- Joins the push rod of a lift actuator to the stud on a wheelchair's lift arm.
- Rod: square aluminium tube, 22 mm outside, 2.5 mm wall. Its end lies 17 mm from the stud's axis, and two countersunk M3 screws enter from opposite sides, square to the stud, 10 mm from that end.
- Stud: 15 mm journal, square to the rod, with room for an eye 22 mm long. Two bought flanged bushes, 17 mm outside and 9 mm long with their flange (23 mm across, 1 mm thick), go in from the two faces.
- Load: push, 2,400 N rated and 3,000 N peak. It is pulled only in handling.
- Motion: rocks about 3° on the stud.
- Splashes; 400 a year.

Since the rod only pushes, I let a shoulder carry the load and leave the screws to keep the parts together. The eye's body is 24 × 22 mm and sits on the tube's end. There 3,000 N over 195 mm² of wall gives 15 MPa.

Below the shoulder an 18 mm long plug enters the tube. It is 16.7 mm square in a 17 mm bore, so it goes into the tightest extrusion, and sealant fills the rest. One cross hole serves both M3 screws.

The 17 mm bore is reamed right through with lead-ins, so both bushes share one axis. It keeps 3.5 mm of wall at the sides and 4.5 mm over the top, which is enough as the push bears on the solid side. Plug, shoulder and cross bore in one piece call for milling from a 6061 block.

The part in CadQuery (millimetres):

```python
"""Rod eye."""

import cadquery as cq

MAIN_BUSH_D = 17
LEAD = 0.4
ROD_W = 22
ROD_WALL = 2.5
EYE_W = 22
EYE_D = 24
EYE_NECK = 17
EYE_PLUG = ROD_W - 2 * ROD_WALL - 0.3  # it goes into the tightest tube as extruded, and sealant fills the room

r = EYE_D / 2

# the eye, with a reamed bore and a lead-in at both mouths
eye = (
    cq.Workplane("XY", origin=(0, 0, -EYE_NECK))
    .box(EYE_D, EYE_W, EYE_NECK + r + 1, centered=(True, True, False))
    .edges("|Y and >Z")
    .fillet(r - 1)
    .faces("<Y")
    .workplane(origin=(0, 0, 0))
    .hole(MAIN_BUSH_D)
    .faces("<Y or >Y")
    .edges(cq.selectors.RadiusNthSelector(0))
    .chamfer(LEAD)
)

# the plug, with its cross hole
plug = (
    cq.Workplane("XY", origin=(0, 0, -EYE_NECK - 18))
    .box(EYE_PLUG, EYE_PLUG, 18, centered=(True, True, False))
    .faces(">X")
    .workplane(origin=(0, 0, -EYE_NECK - 10))
    .hole(2 * 1.5)
)

result = eye.union(plug)
```
